Each battery pack of a drone is a PC-ABS case, open at its outer end. The part wanted closes it for good, and is what the user holds to pull the pack out. Six packs per aircraft make 30,000 a year.

Datum: the case's rim, centre of the opening, x along the width.

- Case outside: 87.45 x 41.05 mm at the rim, widening 0.55° a side inward. The rim carries a ridge 0.4 mm high, meant to be melted; its outer edge is chamfered 0.3 mm. A key on one short side, 3 mm proud and 13 mm below the centre, begins 20.9 mm behind the rim.
- The pack's bay begins 21.1 mm behind the rim, and two horns of it reach 6 mm farther out, 23 mm below the centre; stay clear of them.
- Circuit board inside: face 7 mm behind the rim, resting on ribs near x ±41, y ±14. It must be held down there.
- Four light bars, 3 x 11.8 mm, at x -27, -16, -5 and 6; a 13 mm button at x 22. All stand on one silicone mat, 61 x 18 x 1 mm, that lies against the cap's inside; its feet just reach the board before welding.
- Flame-retardant; wet or gloved hands.

Welding to a PC-ABS case asks for the same plastic, so this is moulded in flame-retardant PC-ABS. An ultrasonic horn bears on the flat front, only 2 mm above the ridge. As the ridge melts, the cap sinks 0.4 mm onto the rim.

Once welded, a skirt reaches 20.7 mm back over the case; it centres the cap with about 0.1 mm a side, just short of the bay. The mat's feet, which the weld squeezes by 0.4 mm, hold the board down, so no screws are needed. Four posts inside end 0.7 mm above the board before welding and 0.3 mm above it when the cap is down, and stop it if a knock lifts it off its ribs. Posts that touched a nominal board would be too long: a 1.6 mm board may be 0.16 mm too thick, and would then hold the cap that far off the rim and cut the weld short. With these, such a board still has 0.14 mm to spare.

For grip, each short side has three ribs across the pull, 1.5 mm proud and 30 mm long. They cost a slide in the mould for each short side. Ribs along the pull would need none, but the sides narrow 1° toward the user, so wet or gloved fingers would hold by friction alone. The windows are 3.2 x 12 mm and the button's hole is 13.4 mm, with a shallow sunk ring round it that a gloved finger finds. All else draws in one direction, so the mould needs no other slides.

CAD program (CadQuery, mm):

```python
"""Battery cap. Its skirt centres it on the case, and the welding horn bears on its face, 2 mm over the seam.

z runs outward, and the case's rim is at z = 28.6. The cap is drawn before welding, 0.4 mm farther out than it ends.
"""

import math
import cadquery as cq

BOARD_T = 1.6
PACK_W = 88
PACK_H = 41.6
PACK_DRAFT = 0.55
CAP_RIM = 8.3
PACK_FACE = 31
CAP_WALL = 2
WELD_H = 0.4
LEDGE_X = 40.2
LEDGE_Y = 14
CAP_CORNER_R = 0.5
PACK_RIM = PACK_FACE - CAP_WALL - WELD_H
PACK_BOARD_X = 20
POST_GAP = 0.3  # between posts and board once welded; the board may be 0.16 too thick
GAUGE_Y, BUTTON_Y, BUTTON_D, BUTTON_RING_D = (-27, -16, -5, 6), 22, 13, 21


def lean(depth, draft):
    return depth * math.tan(math.radians(draft))


def drafted(width, height, radius, z, up, draft):
    """A rounded rectangle at height z, drawn up with its sides leaning in."""
    profile = cq.Sketch().rect(width, height).vertices().fillet(radius)
    return cq.Workplane("XY", origin=(0, 0, z)).placeSketch(profile).extrude(up, taper=draft)


LEDGES = [(side * (LEDGE_X + 0.2), y) for side in (1, -1) for y in (-LEDGE_Y, LEDGE_Y)]

w, h, inside = PACK_W / 2 + CAP_WALL, PACK_H / 2 + CAP_WALL, PACK_FACE - CAP_WALL

cap = drafted(2 * w, 2 * h, 5, CAP_RIM, PACK_FACE - CAP_RIM, 1).faces(">Z").edges().chamfer(1.2)
room = (
    drafted(PACK_W + 0.04, PACK_H + 0.04, 3, CAP_RIM, inside - CAP_RIM, PACK_DRAFT)
    .faces(">Z")
    .edges()
    .fillet(CAP_CORNER_R)
)
cap = cap.cut(room)

for z in (14, 20, 26):  # grip ribs across the pull; a slide on each short side forms them
    rib = (
        cq.Workplane("YZ", origin=(w - 1 - lean(z - CAP_RIM, 1), 0, z))
        .rect(30, 1.4)
        .extrude(2.5, taper=1)
    )
    cap = cap.union(rib).union(rib.mirror("YZ"))

# these stop the board if a knock lifts it; the keypad's feet hold it on its ribs
ledges = (
    cq.Workplane("XY", origin=(0, 0, inside + 0.1))
    .pushPoints(LEDGES)
    .rect(1.6, 3)
    .extrude(-(PACK_RIM + 0.1 - PACK_BOARD_X - BOARD_T - POST_GAP), taper=1)
)
cap = cap.union(ledges)

windows = (
    cq.Workplane("XY", origin=(0, 0, inside - 1))
    .pushPoints([(x, 0) for x in GAUGE_Y])
    .rect(3.2, 12)
    .extrude(CAP_WALL + 2)
    .edges("|Z")
    .fillet(1)
)
cap = cap.cut(windows)

button = (
    cq.Workplane("XY", origin=(BUTTON_Y, 0, inside - 1))
    .circle((BUTTON_D + 0.4) / 2)
    .extrude(CAP_WALL + 2)
)
cap = cap.cut(button)

# sunk ring round the button
sunk_ring = (
    cq.Workplane("XY", origin=(BUTTON_Y, 0, PACK_FACE))
    .circle(BUTTON_RING_D / 2)
    .extrude(-0.6, taper=45)
)
cap = cap.cut(sunk_ring)

result = cap
```
